At the end of a battery bay, this part connects one AAA cell to a lead. It serves either pole: it touches a cell's plus pip directly, or carries a soldered coil spring, 4.2 mm inside, for the minus. Heights are from the lid's outer face. It is pushed in from the lid's side into a slot in the end wall, 0.28 mm deep and 9.6 mm wide at its top, at height 9.6; the slot widens slightly downward. The cell's axis is at 7 mm. A window 3 mm wide continues through the bay's roof, which ends at 14 mm. A shoulder 1.4 mm from the end wall, with an opening 7.8 mm wide for pip and spring, must stop the flat end of a reversed cell before it touches. Cells press with up to 4.8 N, and current reaches 1.1 A. Each set uses four: 800,000 a year.

At this number a progressive die is the obvious choice, and mild steel strip 0.3 mm thick, nickel plated afterwards, stamps and solders easily. The strip is 0.02 mm thicker than the slot, so it sits tight.

The plate is 9.6 mm wide and 8 mm high. On each edge a barb stands out nearly 0.3 mm, with a long ramp on the leading side and a short flank behind, so it slides in and then bites.

A hollow nub is pressed up at the cell's axis, 5.4 mm above the lower edge. It is 0.6 mm high, which puts its tip 0.9 mm from the end wall, 0.5 mm behind the shoulder: a pip reaches it, a flat end does not. Its base is 3.8 mm across, so the same nub centres the spring.

A tag 2.4 mm wide rises 7 mm through the window and ends 2.6 mm above the roof, with a 1 mm hole for the lead.

The model, in CadQuery:

```python
"""End contact. A nub meets a cell's plus, or centres the spring that meets its minus.

The origin is on the plate's back, at the middle of its lower edge, 1.6 above the lid's outer face; y points to the bay's roof and z to the cell.
"""

import cadquery as cq

CELL_PITCH = 11
CELL_Z = 7
STRIP_T, CONTACT_W, CONTACT_H, CONTACT_Z = 0.3, 9.6, 8, 1.6
BARB, BARB_AT = 0.3, (4.4, 4.8, 6.8)  # bites into the slot: its heel, point and toe
NUB_D = 2.6
NUB_H = 0.6
TAG_W, TAG_H, TAG_HOLE = 2.4, 7, 1


def contact_blank(cells):
    """The plate: one cell wide with a solder tag, or two wide."""
    width = CONTACT_W + (cells - 1) * CELL_PITCH
    half = [(width / 2, 0), *[(width / 2 + out, y) for out, y in zip((0, BARB, 0), BARB_AT)], (width / 2, CONTACT_H)]
    if cells == 1:
        half += [(TAG_W / 2, CONTACT_H), (TAG_W / 2, CONTACT_H + TAG_H)]
    return half + [(-x, y) for x, y in half[::-1]]


def nub_places(cells):
    return [(x, CELL_Z - CONTACT_Z) for x, _ in pin_row(0, 0, cells, CELL_PITCH)]


def pin_row(x, y, count, pitch):
    return [(x + (k - (count - 1) / 2) * pitch, y) for k in range(count)]


cells = 1

contact = cq.Workplane("XY").polyline(contact_blank(cells)).close().extrude(STRIP_T).edges("|Z").fillet(0.4)
if cells == 1:
    contact = contact.moveTo(0, CONTACT_H + TAG_H - TAG_W / 2).circle(TAG_HOLE / 2).cutBlind(STRIP_T)

nub = cq.Solid.makeCone(NUB_D / 2 + NUB_H, NUB_D / 2, NUB_H)
nubs = cq.Workplane("XY").pushPoints(nub_places(cells)).eachpoint(nub)
contact = contact.union(nubs.translate((0, 0, STRIP_T))).cut(nubs)

result = contact
```
